An 11 kW engine drives this shaft by belt at 1500 rpm, and a roller chain takes the power off at the other end.

Take the pulley hub's face nearest the bearings as zero. The hub reaches 53 mm outward from it, with the belt's middle at 50.5 mm. Going the other way, two bearing rings of 30 mm bore lie at 2 to 40 mm and 512 to 550 mm. The sprocket's hub lies at 552.4 to 586.4 mm, with its chain in the middle plane at 582 mm. Both hubs have 25 mm bores and 8 mm keyways, and are held by M10 end bolts with washers. No clamping force may pass through the bearings. The shaft passes a 33 mm bore at 42 to 52 mm and a 40 mm bore at 52 to 97 mm.

The belt pulls 1.34 kN. Normal torque is 70 N m, with shocks to 144 N m, at which the chain pulls 3.8 kN. Twenty a year.

I turn the shaft from bright C45 bar. The middle keeps 30 mm for the bearings, and both ends are turned down to 25 mm for the hubs.

The shoulders lie exactly at the hubs' inner faces, 552.4 mm apart. Each end bolt therefore clamps its hub against the shaft, 2 mm clear of the bearing's ring. The ends are 52 and 33 mm long, 1 mm shorter than the hubs, so that the washers bear on the hubs. Total length is 637.4 mm.

The belt bends the pulley's end with 1.34 kN × 50.5 mm = 68 N m at the shoulder, or 44 MPa in 25 mm. In a shock the chain bends the other end more: 3.8 kN × 29.6 mm = 112 N m, or 73 MPa. The shock's 144 N m adds 47 MPa of shear before the keyseat's notch. Even normalized, C45 of this size yields only at 305 MPa.

The keyseats are 8 mm wide and 4 mm deep, 40 mm long for the pulley and 28 mm for the sprocket. Both ends are tapped M10, 26 mm deep.

The part in CadQuery (millimetres):

```python
"""Cross shaft, along z from its end in the pulley; the pulley hub's face nearest the bearings, zero in the brief, lies at z = 52."""

from math import radians, tan
import cadquery as cq

HUB_L = 60
AXLE_D = 40
SLIP = 0.02
TAPER = 1 / 10
TAPER_D = AXLE_D - TAPER * HUB_L / 2
ARM_X = 812
ARM_INNER_T = 4
LEVER_X = 353
LEVER_T = 10
SHAFT_D = 30
UCF206 = (108, 80, 83, 12, 14, 31, 18, 30, 40, 2.1, 38.1, 6, 35.5)
SHAFT_BEARING_H = UCF206[9] + UCF206[10]
SHAFT_SEAT = 34
SHAFT_END_D, RING_GAP = 25, 2
ARM_HUB_OUT = ARM_X + ARM_INNER_T + SHAFT_BEARING_H + RING_GAP + SHAFT_SEAT
BIG_PULLEY_L = 53
BIG_PULLEY_X = LEVER_X - LEVER_T / 2 - SHAFT_BEARING_H - RING_GAP
SHAFT_OUT, SHAFT_IN = ARM_HUB_OUT - 1, BIG_PULLEY_X - BIG_PULLEY_L + 1
CRANK_D = 25.4
CRANK_KEY = 6.35
TAP_DRILL = {3: 2.5, 4: 3.3, 6: 5, 8: 6.8, 10: 8.5, 12: 10.2, 14: 12, 16: 14}
KEYS = {CRANK_D: (CRANK_KEY, CRANK_KEY, 3.6, 2.9), 25: (8, 7, 4, 3.3), 30: (8, 7, 4, 3.3), 35: (10, 8, 5, 3.3), TAPER_D: (10, 8, 5, 3.3), 40: (12, 8, 5, 3.3)}  # DIN 6885: width, height, depth in shaft and hub
SHAFT_KEY = 28
BIG_PULLEY_KEY = 40
TAP_DEPTH = 26
DRILL_DEPTH = 33
LEAD_IN = 1


def section(*points):
    """Half of a turned piece's section, as (radius, z)."""
    return cq.Workplane("XZ").polyline(points).close()


def blind_thread(d):
    """Section of a tapped blind hole that goes down from z = 0."""
    r = TAP_DRILL[d] / 2
    return section((0, 0), (d / 2, 0), (d / 2, -TAP_DEPTH), (r, -TAP_DEPTH), (r, -DRILL_DEPTH), (0, -DRILL_DEPTH - r * tan(radians(20))))


def keyseat(d, z, length):
    """Outline of a keyseat, on its floor, in a shaft along z; it opens to +y."""
    floor = cq.Plane(origin=(0, d / 2 - KEYS[d][2], z), xDir=(0, 0, 1), normal=(0, 1, 0))
    return cq.Workplane(floor).slot2D(length, KEYS[d][0])


SHAFT_L = SHAFT_OUT - SHAFT_IN
BIG_KEY_X = BIG_PULLEY_X - BIG_PULLEY_L / 2
SHAFT_KEYS = [(SHAFT_END_D, BIG_KEY_X - SHAFT_IN, BIG_PULLEY_KEY), (SHAFT_END_D, ARM_HUB_OUT - SHAFT_SEAT / 2 - SHAFT_IN, SHAFT_KEY)]


def shaft_profile():
    r, end, inner, outer = SHAFT_D / 2, (SHAFT_END_D - SLIP) / 2, BIG_PULLEY_X - SHAFT_IN, ARM_HUB_OUT - SHAFT_SEAT - SHAFT_IN
    edge = LEAD_IN / 2
    return [(end - LEAD_IN, 0), (end, LEAD_IN), (end, inner), (r - edge, inner), (r, inner + edge), (r, outer - edge), (r - edge, outer), (end, outer), (end, SHAFT_L - LEAD_IN), (end - LEAD_IN, SHAFT_L)]


shaft = section((0, 0), *shaft_profile(), (0, SHAFT_L)).revolve(360, (0, 0, 0), (0, 1, 0))
for seat in SHAFT_KEYS:
    shaft = shaft.cut(keyseat(*seat).extrude(10))

thread = blind_thread(10).revolve(360, (0, 0, 0), (0, 1, 0))
shaft = shaft.cut(thread.rotate((0, 0, 0), (1, 0, 0), 180))
shaft = shaft.cut(thread.translate((0, 0, SHAFT_L)))

result = shaft
```
